Heat from a motor controller has to cross to an aluminium cooling plate. I need the piece that fills the gap between them.

The controller board, 1.6 mm thick, is 66.5 mm long. For 51.5 mm of that it is 36 mm wide, with a neck 22 mm wide at each end: 5.5 mm long at one, 9.5 mm at the other. On the centreline, 3.9 mm from the short neck's end, is one screw. Two more lie 4.5 mm from the other end, 6.5 mm to either side. On each screw a steel shim, 6 mm across, holds board and plate exactly 0.8 mm apart.

About 12 W must pass with less than 10 K lost. The board's underside carries 22 V on soldered joints, so the filler must insulate. It sees vibration and damp. 1,800 a year.

Filled silicone sheet conducts heat, insulates, and gives way round solder joints. It is cut on a steel-rule die, which costs little to make for a flat outline.

The sheet is 1 mm thick. The shims close the gap to 0.8 mm, so near the screws the pad is squeezed by a fifth, while the screws tighten on steel and not on rubber. Between them the board spans 58 mm and bows up on the rubber, by 0.2 mm at most: the pad touches both faces there too, but may keep almost its full 1 mm.

It follows the board's outline, necks included, since all of that area helps: about 20 cm² after the slots round the shims. Even a modest sheet of 1 W/mK, taken at its full 1 mm, then loses 0.50 K/W, or 6.0 K at 12 W.

Round holes of 6.5 mm would be a quarter of a millimetre clear all round the shims. That is too little: squeezed by a fifth, the rubber of the necks spreads by about 0.4 mm at each edge and could creep over the shims. The hole in the short neck would also leave only 0.65 mm to the neck's end, less than the sheet's thickness, and such a strip is apt to tear. So the openings are 8 mm wide: 1 mm clear round the shims takes the spread and the scatter of cutting and laying. As round holes, the two in the long neck, 4.5 mm from its end and its sides, would then leave strips of only 0.5 mm. So all three run out as slots, the one through the short neck's end, the two slantwise through the long neck's corners. The outline's corners have a radius of 1.5 mm, and those at the slots' mouths 0.5 mm, so that no point of rubber is narrower than the sheet is thick.

The part in OpenSCAD (millimetres):

```openscad
// Thermal pad. The short neck's end is at X = -39.5, the centreline at Y = 0.

$fn = 96;

ESC_IN = -39.5;
ESC_OUT = 27;
ESC_W = 36;
PAD_T = 1;
PAD_SLOT = 8;  // 1 clear all round the 6 mm shims
ESC_NOTCH_IN = -34;
ESC_NOTCH_OUT = 17.5;
ESC_NECK = 22;
ESC_R = 1.5;
ESC_HOLES = [[-35.6, 0], [22.5, -6.5], [22.5, 6.5]];
PAD_EXITS = [[-41.6, 0], [28.5, -12.5], [28.5, 12.5]];  // beyond the edge: each shim's slot runs out toward its own

module esc_outline() {
    offset(r = ESC_R) offset(delta = -ESC_R)
        offset(r = -ESC_R) offset(delta = ESC_R)
            union() {
                translate([ESC_NOTCH_IN, -ESC_W / 2])
                    square([ESC_NOTCH_OUT - ESC_NOTCH_IN, ESC_W]);
                translate([ESC_IN, -ESC_NECK / 2])
                    square([ESC_OUT - ESC_IN, ESC_NECK]);
            }
}

// The board's outline, with a slot from each shim out through the edge; the slots' mouths are rounded.
module pad_outline() {
    offset(r = PAD_T / 2) offset(delta = -PAD_T / 2)
        difference() {
            esc_outline();
            for (i = [0 : len(ESC_HOLES) - 1])
                hull() {
                    translate(ESC_HOLES[i]) circle(d = PAD_SLOT);
                    translate(PAD_EXITS[i]) circle(d = PAD_SLOT);
                }
        }
}

linear_extrude(PAD_T) pad_outline();
```
